This panel covers a mower's left shoulder between a 35 mm guard rail and the upright side panel, and must let air into the engine bay. With x to the left from the centre plane, y to the rear from mid-frame and z from the ground, the rail's axis runs in plan through (135, −553), (316, −213) and (205, 362), 5 mm above the panel's surface, and carries three M8 tabs with their threads 41 mm outboard of it, at (247, −421), (330, −75) and (276, 205); a 0.91 mm perforated sheet with 7 mm holes is clamped between tabs and panel and screens the air openings. The side panel, at x = 409, has its top edge along straight lines through (y, z) = (−343, 460), (−212, 516), (272, 549) and (385, 516), with the corners at y = −212 and 272 rounded to 500 and 250 mm radius. A 0.22 kg lamp with four M5 screws faces out below a line from (409, −343) to (236, −527), turned 56° down, and a tail panel fastens with M6 screws at (263, 368) and (338, 368); it is for outdoor use, 300 a year.

All the neighbours can be joined by three gently sloping faces and a lamp face, so one sheet is enough. I use 1.52 mm DC01, laser-cut flat with all its openings. It is then rolled to 500 mm radius at the knee and 250 mm at the crest, and folded sharply only at the lamp.

The upper faces fall 9° to the outside, so rain doesn't stand on them. Some of it runs into the vents, which face up, so electrical parts below them must be sealed against water. The inner edge stays 22 mm from the rail's axis, so 4.5 mm remain to the tube and the painted parts don't rub.

Seven vents with rounded corners follow the outer side; the tabs' 9 mm holes lie in the metal beside or between them. The lamp shines through a four-sided opening, with four 5.5 mm holes around it. At the rear, thin sheet can't hold an M6 thread, so two 8.7 mm holes take press nuts.

The model, in build123d:

```python
"""Left shoulder."""

import functools
import itertools
import math
from build123d import *

MESH = 0.91
SKIN = 1.52
PLATE = 6.35
THICK = 7.94
BEAM = 38.1
TUBE = 34.925
CLEAR = {3: 3.4, 4: 4.5, 5: 5.5, 6: 6.6, 8: 9, 10: 11, 12: 13.5, 20: 20.5}
CLINCH_HOLE = {5: 6.4, 6: 8.7}
SIDE_X = 408
BEAM_Z = 203
BEAM_TOP = BEAM_Z + BEAM / 2
TRAY_TOP = BEAM_TOP + PLATE
HOOP_Y = -553
HOOP_Z = 421
RAIL_LIFT = 5
RAIL_KNEE_X = 316
RAIL_BACK_X, RAIL_TOP_Y, RAIL_BACK_Y = 205, 362, 487
RAIL_GAP = TUBE / 2 + 4.5
TAB, TAB_HOLE = (38, 30), 25
KNEE, FALL, KNEE_R = (385, -212, 522), 9, 500
BROW_PITCH, ROOF_PITCH, CREST_PITCH, TAIL_PITCH = 23.2, 3.8, -16, -49
CREST_Y = 272
CREST_R = 250
SHOULDER_END = 385
SHOULDER_SCREWS_Y = (-408, -84, 196)
TAIL_SCREWS = [(263, 368), (338, 368)]
LAMP_FOLD, LAMP_ANGLE, SHOULDER_TIP = ((SIDE_X + SKIN, -343), (236, -527)), 56, (188, -519)
LAMP_FACE = [(54, 112), (255, 23), (257, 0)]
LAMP_SCREWS = [(30, 11), (196, 11), (177, 48), (59, 68)]
BEZEL_BOSS = [(38, 13), (190, 13), (170, 44), (64, 63)]
VENT_FIRST, VENT_PITCH, VENT_WIDE, VENT_GROWTH = ((385, -108), (337, -147)), 93, 41, 14
FRONT_VENTS = [[(386, -263), (391, -301), (306, -362), (293, -351), (318, -297), (368, -265)], [(383, -163), (386, -207), (331, -240), (334, -186)]]


def tan(degrees):
    return math.tan(math.radians(degrees))


def x_is(x, facing=1):
    return Plane((x, 0, 0), z_dir=(facing, 0, 0))


def y_is(y, facing=1):
    return Plane((0, y, 0), z_dir=(0, facing, 0))


def z_is(z, facing=1):
    return Plane((0, 0, z), z_dir=(0, 0, facing))


def sloping(point, pitch, fall=0):
    """A face that rises to the rear by pitch and falls to the outside by fall."""
    return Plane(point, (1, 0, -tan(fall)), (tan(fall), -tan(pitch), 1))


def upright(a, b):
    """The upright face from a to b in plan; it looks to the right of that way."""
    return Plane((a[0], a[1], 0), (b[0] - a[0], b[1] - a[1], 0), (b[1] - a[1], a[0] - b[0], 0))


def meet(p, q, r):
    """The corner of three faces."""
    a, b, c = p.z_dir, q.z_dir, r.z_dir
    return (b.cross(c) * a.dot(p.origin) + c.cross(a) * b.dot(q.origin) + a.cross(b) * c.dot(r.origin)) / a.dot(b.cross(c))


def on(plane, x, y):
    return meet(plane, x_is(x), y_is(y))


def seen_from(plane, points):
    return [(v.X, v.Y) for v in (plane.to_local_coords(Vector(p)) for p in points)]


def rim(plane, points):
    """The faces that bound a panel along a line of points."""
    points = [Vector(p) for p in points]
    return [Plane(a, z_dir=(b - a).cross(plane.z_dir)) for a, b in zip(points, points[1:])]


def rounded(points, radii=0, close=True):
    """A line through points, its corners rounded by one radius or by one each."""
    points = [Vector(p) for p in points]
    radii = radii if isinstance(radii, (list, tuple)) else [radii] * len(points)
    corners = []
    for k, (p, r) in enumerate(zip(points, radii)):
        if not r or not close and k in (0, len(points) - 1):
            corners.append((p,))
            continue
        a, b = (points[k - 1] - p).normalized(), (points[(k + 1) % len(points)] - p).normalized()
        half = math.radians(a.get_angle(b)) / 2
        corners.append((p + a * r / math.tan(half), p + (a + b).normalized() * (r / math.sin(half) - r), p + b * r / math.tan(half)))
    edges = []
    for k, corner in enumerate(corners):
        if len(corner) == 3:
            edges.append(Edge.make_three_point_arc(*corner))
        if close or k < len(corners) - 1:
            edges.append(Edge.make_line(corner[-1], corners[(k + 1) % len(corners)][0]))
    return Wire(edges)


def outline(points, radii=0):
    return Face(rounded(points, radii))


def folded(t, radii, *faces):
    """Folded sheet. A face is its outer plane and the planes round it; two faces that bound each other meet in a bend of that inner radius."""
    corners = lambda plane, bounds: [meet(plane, a, b) for a, b in zip([bounds[-1], *bounds], bounds)]
    middles = [sum(corners(*face), Vector()) / len(face[1]) for face in faces]
    flats = [list(bounds) for _, bounds in faces]
    place = lambda i, j: next((k for k, bound in enumerate(faces[i][1]) if bound is faces[j][0]), None)
    pairs = [(i, j) for j in range(len(faces)) for i in range(j) if place(i, j) is not None]
    bends, solids = [], []
    for (i, j), r in zip(pairs, radii if isinstance(radii, tuple) else itertools.repeat(radii)):
        p, q = faces[i][0], faces[j][0]
        way = p.z_dir.cross(q.z_dir).normalized()
        lift = -r - t if (middles[j] - p.origin).dot(p.z_dir) < 0 else r
        axis = Axis(meet(p.offset(lift), q.offset(lift), Plane((0, 0, 0), z_dir=way)), way)
        for a, b in ((i, j), (j, i)):
            flats[a][place(a, b)] = Plane(axis.position, z_dir=way.cross(faces[a][0].z_dir))
        bends.append((i, j, r, lift, axis))
    for (plane, _), bounds in zip(faces, flats):
        solids.append(Solid.extrude(outline(corners(plane, bounds)), plane.z_dir * -t))
    for i, j, r, lift, axis in bends:
        p, q, way = faces[i][0], faces[j][0], axis.direction
        ends = lambda a, b, bounds: sorted((corners(faces[a][0], bounds) * 2)[place(a, b):][:2], key=way.dot)
        near, far = ends(i, j, flats[i]), ends(j, i, flats[j])
        rolled = r > 20 * t
        low, high = (way.dot(near[0]) - 99, way.dot(near[1]) + 99) if rolled else (max(way.dot(near[0]), way.dot(far[0])),
                                                                                   min(way.dot(near[1]), way.dot(far[1])))
        section = outline([axis.position + way * s - p.z_dir * (lift + d) for s, d in ((low, 0), (high, 0), (high, t), (low, t))])
        bend = Solid.revolve(section, p.z_dir.get_angle(q.z_dir), axis)
        if rolled:  # the edges flow through a rolled bend
            up = (p.z_dir + q.z_dir).normalized()
            drop = lambda v: v - up * (v - axis.position).dot(up)
            sides = [[drop(v) for v in (a + (a - c) / 9, a, a + (c - a) * 2 / 3, b + (d - b) * 2 / 3, b, b + (b - d) / 9)]
                     for a, c, d, b in zip(near, ends(i, j, faces[i][1]), ends(j, i, faces[j][1]), far)]
            lines = [(s[k], s[k + 1]) for s in sides for k in (0, 4)] + [(sides[0][k], sides[1][k]) for k in (0, 5)]
            plan = Face(Wire([*(Edge.make_bezier(*s[1:5]) for s in sides), *(Edge.make_line(*line) for line in lines)]))
            bend = (bend & Solid.extrude(plan, up * -2 * lift)).solid()
        solids.append(bend)
    return solids[0].fuse(*solids[1:], tol=1e-4).clean().solid()


def holes(d, spots):
    """Discs for round holes, to add to a sketch that is cut from the part."""
    return [Face(Wire.make_circle(d / 2, Plane((u, v, 0)))) for u, v in spots]


def bores(d, places, reach=8):
    """Holes square to a wall, to take from a part."""
    return [Solid.make_cylinder(d / 2, 2 * reach, Plane(place).offset(-reach)) for place in places]


def at(point, normal=(0, 0, 1), along=None):
    return (Plane(Vector(point), z_dir=normal) if along is None else Plane(Vector(point), along, normal)).location


BROW, ROOF = sloping(KNEE, BROW_PITCH, FALL), sloping(KNEE, ROOF_PITCH, FALL)
CREST = sloping(on(ROOF, SIDE_X, CREST_Y), CREST_PITCH, FALL)
FLANK = x_is(SIDE_X + SKIN)
FOLD = [on(BROW, *p) for p in LAMP_FOLD]
LAMP = Plane(FOLD[0], FOLD[1] - FOLD[0], BROW.z_dir.rotate(Axis((0, 0, 0), FOLD[0] - FOLD[1]), LAMP_ANGLE))
RAIL_TOP = on(ROOF.offset(RAIL_LIFT), RAIL_BACK_X, RAIL_TOP_Y)
RAIL_LINE = [meet(BROW.offset(RAIL_LIFT), y_is(HOOP_Y), z_is(HOOP_Z)), meet(BROW.offset(RAIL_LIFT), ROOF.offset(RAIL_LIFT), x_is(RAIL_KNEE_X)),
             RAIL_TOP, on(sloping(RAIL_TOP, TAIL_PITCH), RAIL_BACK_X, RAIL_BACK_Y), Vector(RAIL_BACK_X, RAIL_BACK_Y, TRAY_TOP + THICK)]
RAIL_PLAN = [upright(tuple(a), tuple(b)) for a, b in zip(RAIL_LINE, RAIL_LINE[1:3])]


def tab_on(a, b, y, seat, side):
    """The place of a tab whose top lies in seat and whose root touches the tube a-b at y; its origin is the screw."""
    spot = a + (b - a) * ((y - a.Y) / (b.Y - a.Y) if y is not None else 0.5)
    out = (b - a).cross(seat.z_dir).normalized() * side
    height = seat.to_local_coords(spot).Z
    tilt = abs((b - a).normalized().dot(seat.z_dir)) * TAB[1] / 2
    nearest = max(height - tilt, -height - THICK - tilt, 0)
    return at(spot - seat.z_dir * height + out * (math.sqrt((TUBE / 2) ** 2 - nearest**2) + TAB_HOLE), seat.z_dir, out)


SHOULDER_TABS = [tab_on(*RAIL_LINE[k:k + 2], y, face.offset(-SKIN - MESH), 1) for k, face, y in zip((0, 1, 1), (BROW, ROOF, ROOF), SHOULDER_SCREWS_Y)]
VENTS = [*FRONT_VENTS, *([(VENT_FIRST[0][0] - 4, VENT_FIRST[0][1] + k * VENT_PITCH + VENT_WIDE),
                          (VENT_FIRST[0][0], VENT_FIRST[0][1] + k * VENT_PITCH),
                          (VENT_FIRST[1][0] - k * VENT_GROWTH, VENT_FIRST[1][1] + k * VENT_PITCH),
                          (VENT_FIRST[1][0] - k * VENT_GROWTH - 6, VENT_FIRST[1][1] + k * VENT_PITCH + VENT_WIDE)] for k in range(5))]
VENT_FACES = [BROW, sloping(on(ROOF, *KNEE[:2]) - (0, 0, 7), (BROW_PITCH + ROOF_PITCH) / 2 - 1, FALL), ROOF, ROOF, ROOF, ROOF,
              sloping(on(ROOF, SIDE_X, CREST_Y) - (0, 0, 3), -4, FALL)]
VENT_OUTLINES = [(face, seen_from(face, [on(face, *p) for p in vent])) for face, vent in zip(VENT_FACES, VENTS)]


def inset(points, by):
    """A convex anticlockwise outline, drawn in all round."""
    walls = [upright(a, b).offset(-by) for a, b in zip(points, [*points[1:], points[0]])]
    return [tuple(meet(a, b, Plane.XY))[:2] for a, b in zip([walls[-1], *walls], walls)]


@functools.cache
def make_left_shoulder():
    inner = [plan.offset(RAIL_GAP) for plan in RAIL_PLAN]
    with BuildPart() as part:
        add(folded(SKIN, (KNEE_R, CREST_R, SKIN), (BROW, [ROOF, inner[0], *rim(BROW, [on(BROW, *SHOULDER_TIP), FOLD[1]]), LAMP, FLANK]),
                   (ROOF, [BROW, FLANK, CREST, inner[1]]), (CREST, [ROOF, FLANK, y_is(SHOULDER_END), inner[1]]),
                   (LAMP, [BROW, FLANK, *rim(LAMP, [LAMP.from_local_coords(p) for p in LAMP_FACE])])))
        for face, vent in VENT_OUTLINES:
            with BuildSketch(face):
                add(outline(vent, 6))
            extrude(amount=12, both=True, mode=Mode.SUBTRACT)
        with BuildSketch(LAMP):
            add(outline(inset(BEZEL_BOSS, 4), 4))
            add(holes(CLEAR[5], LAMP_SCREWS))
        extrude(amount=3, both=True, mode=Mode.SUBTRACT)
        add(bores(CLEAR[8], SHOULDER_TABS), mode=Mode.SUBTRACT)
        add(bores(CLINCH_HOLE[6], [at(on(CREST, *p), CREST.z_dir) for p in TAIL_SCREWS]), mode=Mode.SUBTRACT)
    return part.part


result = make_left_shoulder()
```
